The body of a three-jaw chuck on a welding positioner guides the jaws and carries the scroll that moves them. Heights count from the table's face. A steel plate fills 0 to 8 mm below the body and enters it with a 60 mm spigot, 3 mm high; three M5 screws on a 90 mm circle hold it. The scroll turns by hand between 8.1 and 23.5 mm, on a 112 mm bore. Three jaws at 120 degrees slide radially, with necks 19.9 mm wide and feet 27.9 mm wide from 23.75 to 29.95 mm; their teeth reach down to 20.25 mm. Three M8 x 40 bolts on a 90 mm circle fix the chuck to the table. Work may rest on the jaws at 54 mm. Each jaw presses with about 1.2 kN, up to 43 mm above the middle of its foot. Spatter falls on it. 200 a year.

Jaws and scroll slide on this piece under load, with little grease and plenty of dirt. Cast iron suits that, as its graphite helps against seizing. At 200 a year I turn it from bar and mill the slots, which saves a pattern.

A 111.9 mm hub carries the scroll, and the 200 mm disc above it guides the jaws. Each T-slot is 28 mm wide for the foot and 20 mm for the neck, so a 4 mm lip holds the foot down on each side. The scroll holds the jaw by its teeth, about 5 mm below the middle of the foot, so gripping high up tips the jaw with 1.2 kN x 0.048 m = 58 N·m, and the lips take that.

They are therefore 15 mm thick, because the body rises to 45 mm in a 44 mm wide rib along each slot. Between the ribs the face drops to 40 mm, which saves weight. The top stays 9 mm below the work. Bolt heads sink into counterbores between the jaws, seated at 29 mm, so that the bolts reach 11 mm into the table.

The part in build123d (millimetres):

```python
"""Chuck body."""

import math
from dataclasses import dataclass
from build123d import *

X = Vector(1, 0, 0)
Z = Vector(0, 0, 1)
CUT = Mode.SUBTRACT
PITCH = {3: 0.5, 4: 0.7, 5: 0.8, 6: 1, 8: 1.25, 10: 1.5}  # ISO metric coarse
DRILL_POINT = 118


@dataclass
class Hole:
    """A hole from its mouth along a way. A tapped one is drawn at its major diameter."""
    at: tuple
    way: Vector
    d: float
    depth: float
    tap: bool = False
    blind: bool = False
    ream: bool = False
    fine: float = 0
    counterbore: tuple = None
    countersink: float = 0

    @property
    def pitch(self):
        return self.fine or PITCH[self.d]

    @property
    def drill(self):
        return round(self.d - self.pitch, 2) if self.tap else round(self.d - 0.2, 2) if self.ream else self.d

    @property
    def drill_depth(self):
        return self.depth + (3 * self.pitch if self.tap else 0.5 if self.ream else 0) * self.blind

    @property
    def point(self):
        return self.drill / 2 / math.tan(math.radians(DRILL_POINT / 2))


def polar(r, angle):
    return r * math.cos(math.radians(angle)), r * math.sin(math.radians(angle))


def around(r, count, start=0):
    return [polar(r, start + 360 * k / count) for k in range(count)]


CHUCK_BOLTS = around(45, 3, 60)
CHUCK_D, CHUCK_BORE, CHUCK_HUB_D, CHUCK_UNDER, CHUCK_FACE, CHUCK_RIB_TOP, CHUCK_RIB_W, CHUCK_RIB_BLEND, CHUCK_BOLT_SEAT = 200, 60, 112, 23.7, 40, 45, 44, 3, 29
RETAINER_T = 8
RETAINER_SCREWS = around(45, 3, 30)
SCROLL_FLOOR = 20
JAW_W = 20
JAW_FOOT_W = 28
JAW_FOOT_TOP = 30
JAW_ANGLES = (0, 120, 240)
CHUCK_OUTLINE = [(CHUCK_BORE, RETAINER_T, 0.5), (CHUCK_HUB_D - 0.1, RETAINER_T, 0.8), (CHUCK_HUB_D - 0.1, CHUCK_UNDER), (CHUCK_D, CHUCK_UNDER, 0.5), (CHUCK_D, CHUCK_RIB_TOP, 1), (CHUCK_BORE, CHUCK_RIB_TOP, 0.5)]
CHUCK_HOLES = [Hole((x, y, CHUCK_FACE), -Z, 9, CHUCK_FACE - RETAINER_T, counterbore=(14, CHUCK_FACE - CHUCK_BOLT_SEAT)) for x, y in CHUCK_BOLTS]
CHUCK_BACK_HOLES = [Hole((x, y, RETAINER_T), Z, 5, 10, tap=True, blind=True) for x, y in RETAINER_SCREWS]


def at(point, way=Z, across=None):
    """The place whose z points along way."""
    return Location(Plane(origin=point, x_dir=across, z_dir=way))


def rod(d, start, way, length, mode=Mode.ADD):
    with Locations(at(start, way)):
        Cylinder(d / 2, length, align=(Align.CENTER, Align.CENTER, Align.MIN), mode=mode)


def disc(d, z0, z1, mode=Mode.ADD):
    rod(d, (0, 0, z0), Z, z1 - z0, mode)


def block(x0, x1, y0, y1, z0, z1, mode=Mode.ADD):
    with Locations(((x0 + x1) / 2, (y0 + y1) / 2, (z0 + z1) / 2)):
        Box(abs(x1 - x0), abs(y1 - y0), abs(z1 - z0), mode=mode)


def polygon(points, plane=Plane.XY):
    with BuildSketch(plane, mode=Mode.PRIVATE) as sketch:
        with BuildLine():
            Polyline(*points, close=True)
        make_face()
    return sketch.sketch


def chamfered(outline):
    """(radius, z) points of a turned outline given as (diameter, z) or (diameter, z, chamfer)."""
    points = [Vector(p[0] / 2, p[1]) for p in outline]
    out = []
    for k, (p, given) in enumerate(zip(points, outline)):
        out += [p + (q - p).normalized() * given[2] for q in (points[k - 1], points[(k + 1) % len(points)])] if len(given) > 2 else [p]
    return [(p.X, p.Y) for p in out]


def turn(outline, mode=Mode.ADD):
    revolve(polygon(chamfered(outline), Plane.XZ), Axis.Z, mode=mode)


def drill(holes):
    for hole in holes:
        steps = [(0, -1), (hole.d, -1), (hole.d, hole.depth)]
        if hole.counterbore:
            wide, deep = hole.counterbore
            steps[1:2] = [(wide, -1), (wide, deep), (hole.d, deep)]
        if hole.countersink:
            steps[1:2] = [(hole.countersink + 2, -1), (hole.d, (hole.countersink - hole.d) / 2)]
        if hole.blind and hole.drill < hole.d:
            steps += [(hole.drill, hole.depth), (hole.drill, hole.drill_depth)]
        steps.append((0, hole.drill_depth + hole.point * hole.blind))
        add(at(hole.at, hole.way) * Solid.revolve(polygon(chamfered(steps), Plane.XZ).face(), 360, Axis.Z), mode=CUT)


def chuck_rib():
    """Along +x, blended into the chuck's face."""
    side, blend_top = CHUCK_RIB_W / 2 + CHUCK_RIB_BLEND, CHUCK_FACE + CHUCK_RIB_BLEND
    with BuildPart(mode=Mode.PRIVATE) as rib:
        block(0, CHUCK_D, -side, side, CHUCK_FACE, blend_top)
        block(0, CHUCK_D, -CHUCK_RIB_W / 2, CHUCK_RIB_W / 2, CHUCK_FACE, CHUCK_RIB_TOP)
        for s in (1, -1):
            rod(2 * CHUCK_RIB_BLEND, (0, s * side, blend_top), X, CHUCK_D, CUT)
    return rib.part


with BuildPart() as body:
    turn(CHUCK_OUTLINE)
    with BuildPart(mode=CUT):
        disc(CHUCK_D + 2, CHUCK_FACE, CHUCK_RIB_TOP)
        add([Rot(0, 0, angle) * chuck_rib() for angle in JAW_ANGLES], mode=CUT)
    for width, z0, z1 in ((JAW_W, SCROLL_FLOOR, CHUCK_RIB_TOP), (JAW_FOOT_W, CHUCK_UNDER, JAW_FOOT_TOP)):  # T-slots
        with BuildSketch(Plane.XY.offset(z0)):
            with PolarLocations(CHUCK_D / 2, len(JAW_ANGLES)):
                Rectangle(CHUCK_D - 20, width)
        extrude(amount=z1 - z0, mode=CUT)
    drill(CHUCK_HOLES + CHUCK_BACK_HOLES)

result = body.part
```
